- Anchors the standing end of an upright cable chain on a gantry's carriage, and holds the trough that steadies it.
- Datum: top edge of the carriage plate, in the middle of its 15 mm thickness and on the chain's middle line; y to the rear, z up.
- Plate edge: M5 threads at x ±18, y 0.
- Chain: 56 mm wide; its end link lies against the plane y 43.5, with holes for M4 at x ±19, z 22. Screws come from the chain's side.
- Trough: two legs, 59 mm apart inside, joined permanently to the bracket's sides from y 27.5 to the rear.
- Chain, lines and trough weigh about 2.5 kg, centred at z 350. An emergency stop brings up to 25 m/s² along x.
- Coolant mist. Quantity: 60 a year.

The bracket is an L with one bend, in 4 mm sheet of S235. Its foot covers the full 15 mm of the plate's edge and reaches back to the chain, and its upright stands 33 mm high in front of the end link. The width is 59 mm, so the trough's legs fit against both sides and can be welded there.

In an emergency stop the load is 2.5 × 25 = 63 N at 350 mm, or 22 N m. The two M5 screws, 36 mm apart, take it as about 610 N each. The trough's legs stiffen the foot only from y 27.5 to the rear, so the 20 mm between plate and legs takes the whole twist alone: about 3 × 22,000 / (59 × 4²) = 70 MPa, against about 135 MPa where S235 yields in shear. In 3 mm sheet it would be 3 × 22,000 / (59 × 3²) = 124 MPa, about where DC01 yields in shear, and the foot might stay bent after an emergency stop.

The front of the upright is hard to reach once the bracket is on, so it gets holes for M4 clinch nuts, and the chain is screwed on from its own side. The piece is laser-cut, bent and tumbled. It is zinc plated only once the trough is welded on, as welding would burn the zinc off and give harmful fumes; the nuts are pressed in last.

The model, in CadQuery:

```python
"""Z bracket. The brief's datum lies at x -31, y -7.5, z 257 here; the axes point the same way."""

import cadquery as cq

CLEAR = {3: 3.4, 4: 4.5, 5: 5.5, 6: 6.6, 8: 9, 10: 11, 12: 13.5, 16: 17.5}  # ISO 273 clearance holes
CLINCH = (4, 5.4, 7.9, 2)  # self-clinching nut: thread, hole, body, height
CAR_T = 15
CAR_Z = (-88, 257)
Z_CARRIER = (75, 26, 56)
Z_CARRIER_X = -31
Z_CARRIER_Y = 49
Z_CARRIER_END = 290
Z_CARRIER_SCREWS, Z_CARRIER_SCREW_Z, Z_BRACKET_SCREWS = (-19, 19), 279, (-18, 18)
BRACKET_T = 4  # S235; the foot takes the chain's twist between plate and legs
SUPPORT_GAP = 1.5

Z_BRACKET_HOLES = [(Z_CARRIER_X + x, -CAR_T / 2) for x in Z_BRACKET_SCREWS]
Z_BRACKET_FACE = Z_CARRIER_Y - Z_CARRIER[1] / 2
Z_BRACKET_NUTS = [(Z_CARRIER_X + x, Z_CARRIER_SCREW_Z) for x in Z_CARRIER_SCREWS]


def make_z_bracket():
    radius = BRACKET_T
    outer = radius + BRACKET_T
    bracket = (
        cq.Workplane("YZ", origin=(Z_CARRIER_X, 0, 0))
        .moveTo(-CAR_T, CAR_Z[1])
        .lineTo(Z_BRACKET_FACE - outer, CAR_Z[1])
        .tangentArcPoint((outer, outer))
        .lineTo(Z_BRACKET_FACE, Z_CARRIER_END)
        .lineTo(Z_BRACKET_FACE - BRACKET_T, Z_CARRIER_END)
        .lineTo(Z_BRACKET_FACE - BRACKET_T, CAR_Z[1] + outer)
        .tangentArcPoint((-radius, -radius))
        .lineTo(-CAR_T, CAR_Z[1] + BRACKET_T)
        .close()
        .extrude(Z_CARRIER[2] / 2 + SUPPORT_GAP, both=True)
    )
    screw_holes = (
        cq.Workplane("XY", origin=(0, 0, CAR_Z[1]))
        .pushPoints(Z_BRACKET_HOLES)
        .circle(CLEAR[5] / 2)
        .extrude(BRACKET_T)
    )
    nut_holes = (
        cq.Workplane("XZ", origin=(0, Z_BRACKET_FACE, 0))
        .pushPoints(Z_BRACKET_NUTS)
        .circle(CLINCH[1] / 2)
        .extrude(BRACKET_T)
    )
    return bracket.cut(screw_holes).cut(nut_holes)


result = make_z_bracket()
```
